Between a cooling duct and the heat sink that forms its lid there is a gap of 1 mm. Please design the seal for it.

The duct's rim is a flat rectangular frame, 41.4 × 147.4 mm outside and 37 × 143 mm inside, with outer corners of 2.7 mm radius and inner ones of 0.5 mm. The sink's flat face lies parallel to it and stands on its own metal posts, so the gap is fixed and the seal carries nothing. The posts leave only 0.2 mm beside the rim. The rim is 1 mm thick nylon and should not be pressed hard.

Inside, fans hold up to 55 Pa, with damp outside air. The sink may reach 80 °C. The seal is bonded to the rim, and the sink is lifted off only for repair. Quantity: 100 a year.

The fixed gap sets the squeeze, so the free thickness is the main choice. I take 1.5 mm, which the sink presses to 1 mm, a third. That takes up small errors in a sintered rim and still presses lightly on it.

The material is soft closed-cell silicone foam, since the air inside is damp and open cells would soak it up. Silicone keeps its spring at the sink's 80 °C, where polyethylene foam would stay flat and leak, and it can be cut by laser, where neoprene would give off acid fumes. It needs a silicone adhesive on the rim, as other glues hardly hold on it. A solid rubber strip would need far more force for the same half millimetre.

The outline follows the rim exactly, as a frame 2.2 mm wide. Wider foam would touch the posts or hang into the air stream. It is one closed ring without a joint that could leak. At 100 a year it is laser-cut from sheet, which needs no punch.

The part in CadQuery (millimetres):

```python
"""Duct seal."""

import cadquery as cq

DUCT = (37, 143)
DUCT_RIM = 2.2
DUCT_SEAL_FREE = 1.5


def slab(size, z, radius):
    """A box with rounded upright edges, between two heights."""
    return (
        cq.Workplane("XY", origin=(0, 0, min(z)))
        .box(*size, abs(z[1] - z[0]), centered=(True, True, False))
        .edges("|Z")
        .fillet(radius)
    )


DUCT_OUTSIDE = [side + 2 * DUCT_RIM for side in DUCT]

# at its free thickness; the heat sink squeezes it by a third
seal = slab(DUCT_OUTSIDE, (0, DUCT_SEAL_FREE), DUCT_RIM + 0.5).cut(
    slab(DUCT, (0, DUCT_SEAL_FREE), 0.5)
)

result = seal
```
